- What it does: encloses a small stepper motor and its wiring on the side of a laboratory instrument, in view and within reach of the operator.
- One end fits a flange and the other a cap. Both have a round spigot 67.7 mm across and 10 mm long, with two M3 threads 90° apart, 5 mm from the shoulder. The cap is 74 mm across and should sit flush.
- Inside, the motor is 42 mm square and 40 mm long, standing on the flange. Behind it, nine leads are joined and folded, which takes 90 mm.
- Heat: up to 10 W without a break, in a room at 25 °C. The outside must stay below 65 °C.
- Yearly need: 150.

Both spigots are round and the ends are open, so a length of tube does the job. I turn it inside and out from 80 × 10 mm aluminium tube and drill it. Tube of 74 × 3 mm is no usual stock size, and as extruded its bore can stray by more than the 0.3 mm that the spigots leave. Once drilled, the can is black anodised, not nickel-plated, because of the heat. A layer of 0.02 mm narrows the bore by only about 0.02 mm, so the spigots still fit.

The 68 mm bore slips over the 67.7 mm spigots with 0.15 mm all round, and the outside comes flush with the cap. The motor needs 40 mm and the leads 90 mm, so 136 mm leaves a little to spare.

Aluminium also spreads the motor's heat along the whole can; a plastic tube would stay hot beside the motor. The can's side is π × 74 × 136 = 0.032 m². Bare nickel radiates little, so with it the side would give off only about 7 W/m²K, and 10 W would warm it by about 45 K, to 70 °C, if nothing leaves through the ends. That is 5 K over the limit. Black anodising radiates well and brings at least 10 W/m²K, so 10 W warms the can by no more than about 32 K, to 57 °C.

Each end has two 3.4 mm holes, 5 mm from the edge and 90° apart, for M3 screws into the spigots. Two are enough because the spigot takes any side load.

CAD program (build123d, mm):

```python
"""Motor can."""

from build123d import *

X, Y, Z = Vector(1, 0, 0), Vector(0, 1, 0), Vector(0, 0, 1)
CUT = Mode.SUBTRACT
CAN_D = 74
CAN_WALL = 3
CAN_LONG = 136


def box(x0, x1, y0, y1, radius=0):
    return [(x0, y0, radius), (x1, y0, radius), (x1, y1, radius), (x0, y1, radius)]


def outline(corners):
    """A sketch from corners (x, y) or (x, y, radius)."""
    with BuildSketch(mode=Mode.PRIVATE) as sketch:
        Polygon(*[corner[:2] for corner in corners], align=None)
        for x, y, radius in (corner for corner in corners if any(corner[2:])):
            fillet(sketch.vertices().sort_by_distance((x, y))[0], radius)
    return sketch.sketch


def spin(profile, mode=Mode.ADD):
    """Revolves corners (r, z) about z."""
    revolve(Plane.XZ * outline(profile), Axis.Z, mode=mode)


def boss(points, way, diameter, length, mode=Mode.ADD):
    with Locations(*[Plane(point, z_dir=way) for point in points]):
        Cylinder(diameter / 2, length, align=(Align.CENTER, Align.CENTER, Align.MIN), mode=mode)


def drill(points, way, diameter, depth):
    boss(points, way, diameter, depth, CUT)


def can_screws(z):
    return [(Vector(way) * CAN_D / 2 + Z * z, -way) for way in (X, -Y)]


with BuildPart() as part:  # black anodised, to radiate the motor's heat
    spin(box(CAN_D / 2 - CAN_WALL, CAN_D / 2, 0, CAN_LONG))
    for point, way in can_screws(5) + can_screws(CAN_LONG - 5):
        drill([point], way, 3.4, 4)

result = part.part
```
